A robot's 50 mm cable bundle has to pass its elbow housing without touching the turning forearm. Measured from the elbow axis, the housing offers an upright wall with rounded edges, from 124 to 204 mm forward and 150 to 305 mm up; the bundle must run vertically past a point 150 mm up and 82 mm out from the wall, with its back 300 mm forward. A bought saddle with two M6 screws, 72 mm apart across the bundle, holds it there against a pull of 100 N. The wall is 12 mm of cast aluminium with a greased gear room behind it, and the lower arm passes 10 mm outside it when the elbow folds right back. Forty are needed a year, for a workshop with coolant mist.

The bundle's seat lies 96 mm beyond the wall's front edge and faces forward, while the wall faces sideways. One sheet with one right-angle bend joins the two, so I use 3 mm S235, laser-cut, bent and painted.

The foot lies on the wall and is held by four M5 screws, 40 by 104 mm apart. They are 12 mm long and take 9 mm of thread in the wall; their holes open into the gear room, so they go in with thread sealant. Sheet and screw heads stand 8 mm off the wall, which leaves 2 mm to the lower arm, so no washers go under the heads. The tall spacing resists the twist from a bundle that sits lower than the screws. From there the foot narrows to 100 mm at the bend.

The bent flange stands 130 mm out from the wall, enough for the 88 mm saddle centred at 82 mm. Its upper and lower edges are rounded to 1 mm on both faces before painting: left square, they would chafe the sleeve where the moving bundle bends away from them. Its M6 threads are cut straight into the sheet, which gives three turns each and saves loose nuts; they suit this light pull only. At the bend, 100 N x 82 mm on a section of 100 x 3 mm gives 55 MPa.

The model, in CadQuery:

```python
"""Harness guard: x forward and y up from the elbow axis, z out from the housing's wall."""

import cadquery as cq

CLEARANCE = {5: 5.5}  # ISO 273 medium

HARNESS_D = 50  # a cloth sleeve, 47 inside, round leads that pack to 43
SADDLE_HALF = HARNESS_D / 2 + 19
SADDLE_SCREW_D = 6
GUARD_SHEET, GUARD_FRONT, GUARD_OUT, GUARD_SPAN = 3, 300, 130, (100, 200)
GUARD_FOOT = [
    (GUARD_FRONT - 2 * GUARD_SHEET, GUARD_SPAN[1]),
    (270, GUARD_SPAN[1]),
    (198, 294),
    (128, 294),
    (128, 160),
    (230, GUARD_SPAN[0]),
    (GUARD_FRONT - 2 * GUARD_SHEET, GUARD_SPAN[0]),
]
GUARD_SCREW_D = 5
GUARD_SADDLE = (GUARD_FRONT, sum(GUARD_SPAN) / 2, GUARD_OUT - SADDLE_HALF - 4)

t, root = GUARD_SHEET, GUARD_FRONT - 3 * GUARD_SHEET
width = GUARD_SPAN[1] - GUARD_SPAN[0]

foot = (
    cq.Workplane("XY")
    .polyline(GUARD_FOOT)
    .close()
    .extrude(t)
    .edges("|Z and (<X or >Y)")
    .fillet(8)
    .edges("|Z")
    .filter(lambda e: 210 < e.Center().x < 280)
    .fillet(10)
)

bend = (
    cq.Workplane("XZ", origin=(0, GUARD_SPAN[1], 0))
    .moveTo(root, 0)
    .lineTo(GUARD_FRONT - 2 * t, 0)
    .tangentArcPoint((GUARD_FRONT, 2 * t), relative=False)
    .lineTo(GUARD_FRONT, 3 * t)
    .lineTo(GUARD_FRONT - t, 3 * t)
    .lineTo(GUARD_FRONT - t, 2 * t)
    .tangentArcPoint((GUARD_FRONT - 2 * t, t), relative=False)
    .lineTo(root, t)
    .close()
    .extrude(width)
)

# flange, its upper and lower edges rounded for the bundle's sleeve
flange = (
    cq.Workplane("XY")
    .box(t, width, GUARD_OUT - 3 * t, centered=False)
    .edges("|Z")
    .fillet(1)
    .translate((GUARD_FRONT - t, GUARD_SPAN[0], 3 * t))
)

guard_holes = (
    cq.Workplane("XY", origin=(160, 227, 0))
    .rarray(40, 104, 2, 2)
    .circle(CLEARANCE[GUARD_SCREW_D] / 2)
    .extrude(t)
)

saddle_threads = (
    cq.Workplane("YZ", origin=GUARD_SADDLE)
    .pushPoints([(0, -(SADDLE_HALF - 8)), (0, SADDLE_HALF - 8)])
    .circle(SADDLE_SCREW_D / 2)
    .extrude(-t)
)

result = foot.union(bend).union(flange).cut(guard_holes).cut(saddle_threads)
```
